This plate is the floor of a wafer aligner's body; frame, electronics and covers fix to it. Datum: the body's front left outer corner; z from the plate's underside, parts stand at z 10.

- Frame, from below: M6 screws (15,19) (105,19) (143,67), pulling up to 1.2 kN each; M4 (9.5,134) (9.5,242) (115,206). 4 mm dowels (15,8) (103,8).
- Base below: M4 (75,73) (144,192) (77,232). Manifold: M4 (115,73) (115,108).
- Boards, sensor, fork, heat block, earths: M3 (13,38) (51,38) (51,122) (13,122) (47.5,244) (66.5,244) (69,231) (29,103) (78,45) (7,231).
- Covers: inner faces x 2 and 152, y 2 and 252; front right corner cut at 55 degrees from (108,0). M3 at z 5: left y 14, 25, 222; right y 77, 89, 222; rear x 36, 118. Front bends stray 0.25.
- A 6 mm wide belt must pass under a fitting at (57,195), 1.25 above the plate.
- Light; earthed. 300 a year.

Everything is located from this plate, so I mill it from 6061 and anodise it, with threads and earth points left bare.

It is 10 mm thick, which puts the cover screws at mid-height and leaves 3.5 mm under the sunk M6 heads. The 1.2 kN pull shears that ring at 1,200 / (π × 10 × 3.5) = 11 MPa.

The sides meet the covers directly. The front edge and cut corner stand 0.8 mm back from the sheet, so a bend that strays still finds room.

Pockets, 6 mm deep, take out weight and leave a 4 mm floor. One reaches under the fitting at (57,195) and opens the 1.25 mm gap to 7.25 mm, enough for the belt. The pockets stay clear of the edge threads, which with their drills run 8 mm in.

Dowel holes are reamed to 3.98 mm, so the dowels are pressed in here and slide into the frame. There is also an 11 mm hole at (57,195) and a set of spare M3 threads.

The part in CadQuery (millimetres):

```python
"""Floor plate."""

import math
import cadquery as cq

WIDTH, LENGTH = 154, 254
FRONT, CUT_ANGLE = 108, 55  # width of the end face, and the angle of the cut corner to it
SHEET, BEND_R, PANEL_BEND_R = 2, 2, 5  # the body's covers, and their inside bend radii
AXIS_X, AXIS_Y = 57, 195  # the chuck's axis
LOWER_T, BASE_GAP, UPPER_T = 10, 6, 8
FLOOR_T = 10
POST_H = 85
DECK_T = 9
Z_UPPER = LOWER_T + BASE_GAP
Z_FLOOR = Z_UPPER + UPPER_T
Z_INSIDE = Z_FLOOR + FLOOR_T
Z_DECK = Z_INSIDE + POST_H
Z_SLOT = Z_DECK + DECK_T
PITCH = {2: 0.4, 3: 0.5, 4: 0.7, 5: 0.8, 6: 1}
CORE = {2: 1.6, 3: 2.5, 4: 3.3, 5: 4.2, 6: 5}  # tap drills
CLEAR = {2: 2.4, 3: 3.4, 4: 4.5, 5: 5.5, 6: 6.6}
COUNTERBORE = {3: (6, 4), 4: (8, 4.5), 6: (11, 6.5)}  # across, deep
EDGE_TAP = 7  # thread depth for the cover screws
DOWEL_D = 4
DOWEL_HOLE = 5.5
DOWEL_TIGHT = 3.98


def plan(inset, front_r, back_r, width=WIDTH, play=0):
    """The five corners (x, y, radius) of the body's plan, set in from its skin; the end face and the cut corner lie further in by the play."""
    fore = inset + play
    front = FRONT - fore * math.tan(math.radians(CUT_ANGLE / 2))
    side = fore + (width - inset - front) * math.tan(math.radians(CUT_ANGLE))
    return [(inset, fore, front_r), (front, fore, front_r), (width - inset, side, front_r), (width - inset, LENGTH - inset, back_r), (inset, LENGTH - inset, back_r)]


def rectangle(x0, y0, x1, y1, r):
    return [(x0, y0, r), (x1, y0, r), (x1, y1, r), (x0, y1, r)]


def grid(x, y, dx, dy):
    return [(x - dx, y - dy), (x + dx, y - dy), (x + dx, y + dy), (x - dx, y + dy)]


LEFT, RIGHT, FORE, AFT = (-1, 0, 0), (1, 0, 0), (0, -1, 0), (0, 1, 0)
BASE_SCREWS = [(75, 73), (144, 192), (77, 232)]
FLOOR_PLAY = 0.8  # behind the end panel's face and cut corner, so that its bends find room
FLOOR_OUTLINE = plan(SHEET, PANEL_BEND_R + 0.5, BEND_R + 0.5, play=FLOOR_PLAY)
FLOOR_RELIEF, RELIEF_DEPTH = [(-10, 9, 0), (-10, -10, 0), (170, -10, 0), (170, 144, 0), (93, 34, 0)], 0.5
FLOOR_POCKETS, FLOOR_POCKET_DEPTH = [rectangle(20, 132, 146, 182, 7), rectangle(18, 47, 66, 76, 7), rectangle(72, 84, 104, 117, 7), rectangle(18, 212, 104, 226, 6.5), rectangle(40, 164, 64, 206, 6)], 6  # through the last, a new belt passes under the fitting on the chuck's axis
AXIS_HOLE_D = 11  # on the chuck's axis
OPTION_HOLES = [(6, 45), (10, 106), (24, 19), (90, 39), (103, 39), (115, 21), (132, 47), (112, 60), (102, 123), (116, 191), (147, 233)]  # spare M3
EARTH_POINTS, FLOOR_TAP = [(78, 45), (7, 231)], 7  # M3, on spots left bare of anodising: for the host's earth and the spindle's brush
COLUMN_SCREWS = [(15, 19), (105, 19)]
COLUMN_DOWELS = [(15, 8), (103, 8)]
CORNER_SCREW = (143, 67)
POSTS = [(9.5, 134), (9.5, 242), (115, 206)]
PANEL_PLAY = 0.6
PANEL_W = WIDTH + PANEL_PLAY
LOW_SCREW, HIGH_SCREW, LEFT_RETURN_SCREW, RIGHT_RETURN_SCREW = FLOOR_T / 2, 88, 14, 77
TONGUE_SCREWS = [(AXIS_X - 35, 120.5), (AXIS_X + 35, 120.5)]
COVER_H = Z_SLOT - Z_FLOOR
LEFT_COVER_SCREWS, RIGHT_COVER_SCREWS = [25, 222], [89, 222]
BACK_SCREW_X, BACK_SCREWS = 36, [LOW_SCREW, COVER_H - DECK_T / 2]
PANEL_SCREWS = [((0, LEFT_RETURN_SCREW, Z_FLOOR + z), LEFT) for z in (LOW_SCREW, HIGH_SCREW)] + [((PANEL_W, RIGHT_RETURN_SCREW, Z_FLOOR + z), RIGHT) for z in (LOW_SCREW, HIGH_SCREW)] + [((x, 0, Z_FLOOR + z), FORE) for x, z in TONGUE_SCREWS]
LEFT_SCREWS = [((0, y, Z_FLOOR + LOW_SCREW), LEFT) for y in LEFT_COVER_SCREWS] + [((BACK_SCREW_X, LENGTH, Z_FLOOR + z), AFT) for z in BACK_SCREWS]
RIGHT_SCREWS = [((WIDTH, y, Z_FLOOR + LOW_SCREW), RIGHT) for y in RIGHT_COVER_SCREWS] + [((WIDTH - BACK_SCREW_X, LENGTH, Z_FLOOR + z), AFT) for z in BACK_SCREWS]


def edge_holes(screws, z, behind=SHEET):
    """Where cover screws enter the piece behind the sheet, whose underside lies at z."""
    return [((p[0] - n[0] * behind, p[1] - n[1] * behind, p[2] - z), n) for p, n in screws]


HOME_AT, HOME_HOLES = (AXIS_X, AXIS_Y + 49), 19
HOME_SCREWS = [(HOME_AT[0] + side * HOME_HOLES / 2, HOME_AT[1]) for side in (-1, 1)]
MANIFOLD_AT = (126, 66)
MANIFOLD_SCREWS = [(-11, 7), (-11, 42)]
FORK_X = 12
FORK_SCREW_Y = 36
DRIVE_BOARD_AT = (32, 80)
DRIVE_HOLES = grid(0, 0, 19, 42)
BRIDGE_AT = (-3, 10)
HEAT_SCREW_Y = 13


def shifted(points, at):
    return [(x + at[0], y + at[1]) for x, y in points]


DRIVE_STANDOFFS = shifted(DRIVE_HOLES, DRIVE_BOARD_AT)
FORK_SCREW = (AXIS_X + FORK_X, AXIS_Y + FORK_SCREW_Y)
HEAT_SCREW = (DRIVE_BOARD_AT[0] + BRIDGE_AT[0], DRIVE_BOARD_AT[1] + BRIDGE_AT[1] + HEAT_SCREW_Y)
FLOOR_THREADS_3 = [*OPTION_HOLES, *EARTH_POINTS, DRIVE_STANDOFFS[0], DRIVE_STANDOFFS[3]]
FLOOR_BLIND_THREADS = [*DRIVE_STANDOFFS[1:3], *HOME_SCREWS, FORK_SCREW, HEAT_SCREW]
FLOOR_THREADS_4 = [*BASE_SCREWS, *shifted(MANIFOLD_SCREWS, MANIFOLD_AT)]
FLOOR_EDGE_HOLES = edge_holes([PANEL_SCREWS[0], *LEFT_SCREWS[:3], *RIGHT_SCREWS[:3]], Z_FLOOR) + edge_holes([PANEL_SCREWS[2]], Z_FLOOR, SHEET + PANEL_PLAY)


def slab(corners, z0, z1):
    """A plate through corners (x, y, radius)."""
    body = cq.Workplane("XY", origin=(0, 0, z0)).polyline([c[:2] for c in corners]).close().extrude(z1 - z0)
    for x, y, r in corners:
        if r:
            body = body.edges(cq.selectors.NearestToPointSelector((x, y, (z0 + z1) / 2))).fillet(r)
    return body


def tap(body, points, size, depth):
    """A blind thread, and its tap drill two pitches deeper."""
    body = body.pushPoints(points).hole(size, depth)
    return body.pushPoints(points).hole(CORE[size], depth + 2 * PITCH[size])


def counterbore(body, points, size, depth):
    """Screw holes with their heads let in from the underside."""
    across, deep = COUNTERBORE[size]
    body = body.pushPoints(points).circle(CLEAR[size] / 2).cutBlind(depth)
    return body.pushPoints(points).circle(across / 2).cutBlind(deep)


def dowel_holes(body, points, d):
    body = body.pushPoints(points).hole(d, DOWEL_HOLE)
    return body.pushPoints(points).hole(DOWEL_D - 0.2, DOWEL_HOLE + 0.6)


plate = slab(FLOOR_OUTLINE, 0, FLOOR_T).cut(slab(FLOOR_RELIEF, 0, RELIEF_DEPTH))
for pocket in FLOOR_POCKETS:
    plate = plate.cut(slab(pocket, FLOOR_T - FLOOR_POCKET_DEPTH, FLOOR_T))

# from below
plate = plate.copyWorkplane(cq.Workplane("XY"))
plate = counterbore(plate, [*COLUMN_SCREWS, CORNER_SCREW], 6, FLOOR_T)
plate = counterbore(plate, POSTS, 4, FLOOR_T)

# from the top
plate = (
    plate.copyWorkplane(cq.Workplane("XY", origin=(0, 0, FLOOR_T)))
    .pushPoints([(AXIS_X, AXIS_Y)]).hole(AXIS_HOLE_D, FLOOR_T)
    .pushPoints(FLOOR_THREADS_3).hole(3, FLOOR_T)
    .pushPoints(FLOOR_THREADS_4).hole(4, FLOOR_T)
)
plate = tap(plate, FLOOR_BLIND_THREADS, 3, FLOOR_TAP)
plate = dowel_holes(plate, COLUMN_DOWELS, DOWEL_TIGHT)

# from the sides
for point, way in FLOOR_EDGE_HOLES:
    side = cq.Workplane(cq.Plane(origin=point, normal=way))
    plate = tap(plate.copyWorkplane(side), [(0, 0)], 3, EDGE_TAP)

result = plate
```
